Hinge axle for a light solar flap that opens once in space. Yearly need: four. Distances are from the middle of the hinge.

- The flap's two ears are 2 mm thick, with outer faces at ±102 mm.
- The fixed ears are also 2 mm thick, with outer faces at ±104.5 mm.
- All four holes are 4.1 mm and in line.
- A spring with a 4.6 mm bore sits at the middle and pulls sideways with up to 8 N.
- The flap weighs 0.3 kg and sees 10 g at launch.
- The pin goes in from one side after flap and spring are in place, and must come out again for service.

A head would mean turning a long, thin pin from thicker bar. I use a plain 4 mm rod instead, 216 mm long, held by a clip at each end.

Stainless 303 comes as bright bar at this diameter and turns cleanly, so only the ends are machined: faced, chamfered 0.4 mm for threading in, and grooved.

The grooves are 3.2 mm in diameter and 0.7 mm wide, for standard E-clips. They start 104.9 mm from the middle, which leaves 0.4 mm beside each fixed ear so that the clips never pinch the hinge. Outside each groove, 2.4 mm of rod remains to back the clip.

The spring's pull governs the strength: 8 × 204/4 = 408 N mm on 6.3 mm³ is 65 MPa. Launch adds only about 15 N of shear at each end.

CAD program (CadQuery, mm):

```python
"""Flap pin."""

import cadquery as cq

SKIN = 2
PANEL = 204
FLAP_PIN_D = 4
FLAP_PIN_LENGTH = 216
FLAP_PLAY = 0.5
STRIP_HALF = PANEL / 2 + FLAP_PLAY + SKIN

FLAP_CLIP_Z = STRIP_HALF + 0.4
FLAP_GROOVE_D, FLAP_GROOVE_W = 3.2, 0.7

r, groove, end = FLAP_PIN_D / 2, FLAP_GROOVE_D / 2, FLAP_PIN_LENGTH / 2
half = [(r, FLAP_CLIP_Z), (groove, FLAP_CLIP_Z), (groove, FLAP_CLIP_Z + FLAP_GROOVE_W), (r, FLAP_CLIP_Z + FLAP_GROOVE_W),
        (r, end - 0.4), (r - 0.4, end), (0, end)]
pin = (
    cq.Workplane("XZ")
    .polyline([(x, -z) for x, z in reversed(half)] + half)
    .close()
    .revolve(360, (0, 0), (0, 1))
)

result = pin
```
